- Covers the output of a robot's shoulder drive, and a cable there, while the arm lifts sideways. 60 a year, one shape for left and right.
- Datum: the drive's axis is x, pointing away from the drive; z is up with the arm hanging.
- It rides on a link plate, x 37 to 44 and 44.5 mm wide, round at the top. At z −52 to −42 the link turns back under the drive. M3 threads in the x 44 face: y ±14, z −30.
- A cable on a saddle at z −26 stands out to x 54.
- The drive's own cover ends at x 36, with an outline 88 mm wide, 48 toward the body and 40 away from it, from z −40 to 55. It stays still while the link turns from −10 to 100°.
- Room: up to x 65, and down to z −53, where the upper arm's cover begins. That cover turns 90° each way about z, under the lid.
- Knocks and dust only.

What sets the depth is the cable at x 54: the inside face lies at x 57 and the outside at 59. The open rim at x 37 leaves 1 mm to the drive's cover.

The outline is 84 mm wide and runs from z −52 to 55, round above and squarer below. That leaves 1 mm to the upper arm's cover. It is the same on both sides of its middle, which lets one part serve both arms, but it carries on the drive's cover only at the top: with the arm hanging, it lies 6 mm inside that cover toward the body, 2 mm outside it on the other side, and 12 mm below it.

Beside the link the lid is therefore open toward the drive, by up to 13 mm. Dust gets in there, which the drive's sealed bearing stands. A fingertip fits in too, and toward the lid's sides the gap shuts like scissors: on the outer side as the arm lifts, on the body's side as it sinks. The drives have no brakes, so a raised arm sinks when the robot's stop button is pressed. Nobody handles the arms unless that button is down and they hang still.

I print it in PA12 powder with 2 mm walls and a 13 mm radius round the face.

A notch 45.5 mm wide at the bottom lets the link turn back under the drive, with 0.5 mm on each side. Two 10 mm bosses reach in to the plate at x 44; wells in them leave 2 mm of nylon under the M3 heads.

The model, in CadQuery:

```python
"""Shoulder lid."""

import math
import cadquery as cq

RUNNING_GAP = 1  # between two links at a joint
CLEARANCE = {3: 3.4}  # ISO 273, medium
SMALL_RACE = (40 + 51) / 2  # circle of the crossed rollers
SMALL_PLATE = 6
ARM_ROLL_SEAT_X = 30
ARM_PLATE = 7
LINK_Z = (-52, -42)
LID_SCREWS = [(-14, -30), (14, -30)]
COVER_WALL = 2
SHOULDER_LID = [(37, -42, 42, -52, 55), (59, -41, 41, -52, 52)]  # x, y0, y1, z0, z1
LID_POWERS = (2, 3.6)  # above and below z = 0
LID_EDGE = 13


def station(x):
    """Sketches in y and z; it faces +x."""
    return cq.Workplane("YZ", origin=(x, 0, 0))


def rounds(x, points, d, z0, z1):
    """Cylinders at points of the station x, from z0 to z1 along its normal."""
    return station(x + z0).pushPoints(points).circle(d / 2).extrude(z1 - z0)


def section(x, y0, y1, z0, z1):
    """The outline across X at x: y0 to y1 wide at height 0, z0 to z1 high. Powers: 2 an ellipse, 3 full, 6 nearly square."""
    y, half, edges = (y0 + y1) / 2, (y1 - y0) / 2, []
    for high, power in zip((z1, z0), LID_POWERS):
        fine = []
        for k in range(401):
            t = k * math.pi / 400
            rise = abs(math.sin(t)) ** (2 / power) if 0 < k < 400 else 0
            across = math.copysign(abs(math.cos(t)) ** (2 / power), math.cos(t))
            fine.append(cq.Vector(x, y + half * across, high * rise))
        run = [0.0]
        for a, b in zip(fine, fine[1:]):
            run.append(run[-1] + (b - a).Length)
        points = [fine[0]]
        for k in range(1, 12):
            s = run[-1] * k / 12
            i = max(j for j, r in enumerate(run) if r <= s)
            points.append(fine[i] + (fine[i + 1] - fine[i]) * ((s - run[i]) / (run[i + 1] - run[i])))
        points.append(fine[-1])
        ways = [cq.Vector(0, 0, way * math.copysign(run[-1] / 12, high)) for way in (1, -1)]
        edges.append(cq.Edge.makeSpline(points, tangents=ways, parameters=list(range(13)), scale=False))
    return cq.Wire.assembleEdges(edges)


def rounded(row, depth):
    """Rows that close the end over depth: flat, with an edge of that radius."""
    x, y0, y1, z0, z1 = row
    out = []
    for f in (0.12, 0.2, 0.3, 0.4, 0.5, 0.6, 0.7, 0.8, 0.87, 0.93, 0.97, 0.99, 1):
        edge = depth * (1 - f)
        out.append((x - depth * (1 - math.sqrt(1 - f * f)), y0 + edge, y1 - edge, z0 + edge, z1 - edge))
    return out


def even(rows):
    """Rows at even steps, on curves that pass through the given ones and never overshoot them: a loft through uneven sections bulges."""
    steps = [math.hypot(b[0] - a[0], max(abs(v - u) for u, v in zip(a[1:], b[1:]))) for a, b in zip(rows, rows[1:])]
    rates = [[(v - u) / h for u, v in zip(a, b)] for a, b, h in zip(rows, rows[1:], steps)]
    slopes = [
        rates[0],
        *([2 * p * q / (p + q) if p * q > 0 else 0 for p, q in zip(a, b)] for a, b in zip(rates, rates[1:])),
        rates[-1],
    ]
    out, count = [], 20
    for i in range(count):
        s, k = i * sum(steps) / (count - 1), 0
        while k < len(steps) - 1 and s > steps[k]:
            s, k = s - steps[k], k + 1
        t, h = s / steps[k], steps[k]
        out.append([
            (1 + 2 * t) * (1 - t) ** 2 * a + t * (1 - t) ** 2 * h * p + t * t * (3 - 2 * t) * b + t * t * (t - 1) * h * q
            for a, b, p, q in zip(rows[k], rows[k + 1], slopes[k], slopes[k + 1])
        ])
    return out


def body(rows, wall=0.0, depth=LID_EDGE, past=1.0):
    """A smooth solid along X between two rows (x, y0, y1, z0, z1), its far end closed with an edge radius of depth.
    With wall: the room inside, which runs past the open end."""
    (x0, *first), (x1, *last) = rows
    if wall:
        inset = [
            way * wall * math.hypot(1, (v - u) / (x1 - x0))
            for way, u, v in zip((1, -1, 1, -1), first, last)
        ]
        first = [u + w for u, w in zip(first, inset)]
        last = [v + w for v, w in zip(last, inset)]
        x0, x1, depth = x0 - past, x1 - wall, depth - wall
    rows = even([(x0, *first), *reversed(rounded((x1, *last), depth))])
    return cq.Workplane(obj=cq.Solid.makeLoft([section(*r) for r in rows]))


ARM_HUB = (SMALL_RACE - 1) / 2
LINK_FACE = SMALL_PLATE + RUNNING_GAP  # a link's plate begins this far from a small drive's mounting face
LINK_BACK = LINK_FACE + ARM_PLATE


def screw_wells(x, points, seat, outside):
    """Holes through a cover's bosses for M3 screws whose heads lie at seat."""
    return rounds(x, points, CLEARANCE[3], seat - 5, outside).union(rounds(x, points, 6.5, seat, outside))


back = ARM_ROLL_SEAT_X + LINK_BACK
room = body(SHOULDER_LID, COVER_WALL).cut(rounds(back, LID_SCREWS, 10, 0, 30))
hub_gap = station(back + 0.4).center(0, LINK_Z[0]).rect(2 * ARM_HUB + 1, 20).extrude(-20)
lid = (
    body(SHOULDER_LID)
    .cut(room)
    .cut(hub_gap)
    .cut(screw_wells(back, LID_SCREWS, COVER_WALL, 30))
)

result = lid
```
